Design the hub on which a lifting arm's forearm swings. Datum: its underside, on the upright elbow axis; 0° points along the forearm.

- Two taper roller bearings, 60 × 95 × 23 mm. The backs of their cups face each other at heights 35 and 130. A 95 × 10 mm shaft seal closes the lower end.
- A fixed cap begins at 158.
- The forearm is a box tube, 100 wide, from height 29 to 149.
- Under the hub lie a brake disc and a stop ring, 25.5 mm together, with six M6 screws on a 108 mm circle, first at 30°, and six 8 × 40 mm dowels on the same circle, first at 0°.

The forearm loads it with 2.6 kN m, and its end stop with up to 2.2 kN m about the axis. The bearings are greased from outside, at 120°. We build 150 a year.

The two bearings stand 118 mm apart between centres, so 2.6 kN m puts 22 kN on each. Their seats must share one axis, and welding the forearm on would spoil that. The hub is therefore turned from thick S355 tube, welded, then held by its free end and bored.

Outside it is 120 mm, which leaves a 12.5 mm wall round the 95 mm seats. Between them the bore narrows to 85 mm, a 5 mm shoulder for each cup. The height of 156 mm covers the upper bearing and stays 2 mm below the cap.

The stop's torque goes through the dowels: 2,200 N m / (6 × 54 mm) = 6.8 kN each if they share it evenly. Their holes are 16.5 mm deep. Only 2 mm of metal is left outside them, which is the hub's tightest spot. An M6 hole at height 82 takes a grease nipple.

The model, in build123d:

```python
"""Hub."""

import math
from build123d import *

def sin(degrees):
    return math.sin(math.radians(degrees))


def cos(degrees):
    return math.cos(math.radians(degrees))


def ring_of(pcd, count, first=0):
    """Points evenly spaced on a pitch circle."""
    return [(pcd / 2 * cos(first + 360 * k / count), pcd / 2 * sin(first + 360 * k / count)) for k in range(count)]


PITCH = {3: 0.5, 4: 0.7, 5: 0.8, 6: 1, 8: 1.25, 10: 1.5, 12: 1.75, 16: 2}
ELBOW_BEARING = (60, 95, 23, 17.5)
DISC_T = 5.5
TIGHT = 0.02
SNUG = 0.04
STOP_RING = (122, 92, 20)
RING_DOWEL = (8, 40)
HUB_D = 120
HUB_H = 156
HUB_BORE = 85
ELBOW_CUPS = (35, 130)
ELBOW_DISC_SCREWS, RING_DOWELS, HUB_NIPPLE_Z = ring_of(108, 6, 30), ring_of(108, 6), 82
HIGH = (Align.CENTER, Align.CENTER, Align.MAX)
X, Y, Z = Vector(1, 0, 0), Vector(0, 1, 0), Vector(0, 0, 1)


def facing(point, way, x_way=None):
    """A place at the point whose z looks along the way."""
    way = Vector(way)
    return Plane(Vector(point), x_way or (Y if abs(way.X) > 0.99 else X - way * way.X), way).location


def radial(diameter, angle, z):
    """A place on a round face, looking outward, with its x upward."""
    return Rot(0, 0, angle) * facing((diameter / 2, 0, z), X, Z)


def on(points, z=0, way=1):
    """Places at the points of a pattern on a level face that looks up (1) or down (-1)."""
    return [facing((x, y, z), Z * way) for x, y in points]


def half_section(*points):
    """The section of a turned piece, from (diameter, z) or (diameter, z, chamfer) in turn."""
    plain, outline = [Vector(p[0] / 2, p[1]) for p in points], []
    for k, point in enumerate(points):
        sides = (plain[k - 1], plain[(k + 1) % len(plain)]) if len(point) > 2 else ()
        outline += [plain[k] + (side - plain[k]).normalized() * point[2] for side in sides] or [plain[k]]
    with BuildSketch(Plane.XZ) as section:
        Polygon(*[(p.X, p.Y) for p in outline], align=None)
    return section.sketch


def holes(places, diameter, depth):
    with Locations(*places):
        Cylinder(diameter / 2, depth, align=HIGH, mode=Mode.SUBTRACT)


def tapped(places, thread, depth, pitch=None):
    """Blind tapped holes: the core hole goes two pitches further."""
    pitch = pitch or PITCH[thread]
    holes(places, thread, depth)
    holes(places, round(thread - pitch + 0.01, 1), depth + 2 * pitch)


seat, (low, high) = ELBOW_BEARING[1] - SNUG, ELBOW_CUPS
with BuildPart() as hub:
    revolve(half_section((seat, 0, 1), (HUB_D, 0, 0.5), (HUB_D, HUB_H, 1), (seat, HUB_H, 1), (seat, high), (HUB_BORE, high), (HUB_BORE, low), (seat, low)))
    tapped(on(ELBOW_DISC_SCREWS, 0, -1), 6, 12)
    holes(on(RING_DOWELS, 0, -1), RING_DOWEL[0] - TIGHT, RING_DOWEL[1] - STOP_RING[2] - DISC_T + 2)
    holes([radial(HUB_D, 120, HUB_NIPPLE_Z)], 6, (HUB_D - HUB_BORE) / 2 + 1)

result = hub.part
```
